Please design the upper arm that ties the port front rotor hoop of our multicopter to its frame. The coordinates are x to port, y aft and z up from the floor at mid-aircraft, in mm.

The outer end meets the hoop's upper run, a 40 mm steel tube parallel to y, at (760, -1515, 930). The inner end meets a 35 mm diagonal at (327, -1515, 1108). That diagonal runs from (760, -2350, 888) to (0, -885, 1274).

Two rotors at this corner lift 2.5 kN together at full speed. With the lower arm in tension, this one is squeezed by up to 4.6 kN. It crosses the air drawn into the upper propeller, so it should block little of it. Five are needed a year, for outdoor use.

Loaded along its axis, the arm can be slim. If it had to hold 1.2 kN as a cantilever, a tube of this size would be bent far past yield, so it only works as a member of the truss.

I use 42CrMo4 tube, 30 mm across with a 0.8 mm wall and 469 mm between nodes. Its 73 mm² carry 4.6 kN at 63 MPa, and it buckles only at about 40 kN. A small diameter also keeps its shadow over the propeller narrow.

The tube is straight, sawn and notched for welding. The outer notch is square, because the hoop crosses at a right angle. The inner one is oblique, to fit the diagonal, which crosses at 60°. It is also turned 2.6° about the tube from the outer one, and this twist makes the piece left-handed. Both are cut 0.25 mm a side wider than the tubes they sit on.

CAD program (CadQuery, mm):

```python
"""Front arm left, in its own coordinates: the origin is the node on the diagonal, and z runs along the tube to the hoop."""

import cadquery as cq

BAY_X, BAY_Y, MID_Z = 760, 1655, 710  # a lift axis, and the plane between its two rotors
HOOP_HALF, HOOP_HIGH, HOOP_FLAT, HOOP_CORNER = 815, 220, 420, 160
CROSS_Y = 1515
ROOT_GAP, BED = 0.25, 0.2  # the notcher is so much wider a side than the tube, which beds into its notch
T40 = (40, 1.2)
T35_LIGHT, T30_LIGHT = (35, 0.8), (30, 0.8)  # braces that stay under half their yield at full thrust


def between(a, b, **where):
    """The point of the line a-b that has the given x, y or z."""
    (axis, value), a, b = *where.items(), cq.Vector(a), cq.Vector(b)
    k = "xyz".index(axis)
    return a + (b - a) * ((value - a.toTuple()[k]) / (b - a).toTuple()[k])


def on_hoop(along, up):
    return cq.Vector(BAY_X, BAY_Y + along, MID_Z + up)


SPINE = [(0, -1400, 1234), (0, 230, 1362)]
HOOP_NODE = between(on_hoop(HOOP_FLAT, HOOP_HIGH), on_hoop(HOOP_HALF, HOOP_CORNER), y=2350)
FRONT_DIAGONAL = [cq.Vector(HOOP_NODE.x, -HOOP_NODE.y, HOOP_NODE.z), between(*SPINE, y=-885)]
FRONT_NODE = between(*FRONT_DIAGONAL, y=-CROSS_Y)
HOOP_END = cq.Vector(BAY_X, -CROSS_Y, MID_Z + HOOP_HIGH)

arm = HOOP_END - FRONT_NODE
arm_way = arm.normalized()
diagonal_way = (FRONT_DIAGONAL[1] - FRONT_DIAGONAL[0]).normalized()
hoop_way = cq.Vector(0, 1, 0)

# z along the tube, x along the first notch
plane = cq.Plane(FRONT_NODE, xDir=diagonal_way - arm_way * diagonal_way.dot(arm_way), normal=arm_way)


def notch(end, outward, way, diameter):
    """The notcher's cut in the tube's own coordinates."""
    spot = end + (outward - way * outward.dot(way)).normalized() * BED
    reach = (diameter + T30_LIGHT[0]) / 2 / way.cross(arm_way).Length + 2
    a, b = (plane.toLocalCoords(spot + way * s * reach) for s in (-1, 1))
    return cq.Workplane(cq.Plane(a, normal=b - a)).circle(diameter / 2 + ROOT_GAP).extrude(2 * reach)


diameter, wall = T30_LIGHT

result = (
    cq.Workplane("XY")
    .circle(diameter / 2)
    .circle(diameter / 2 - wall)
    .extrude(arm.Length)
    .cut(notch(FRONT_NODE, arm_way * -1, diagonal_way, T35_LIGHT[0]))
    .cut(notch(HOOP_END, arm_way, hoop_way, T40[0]))
)
```
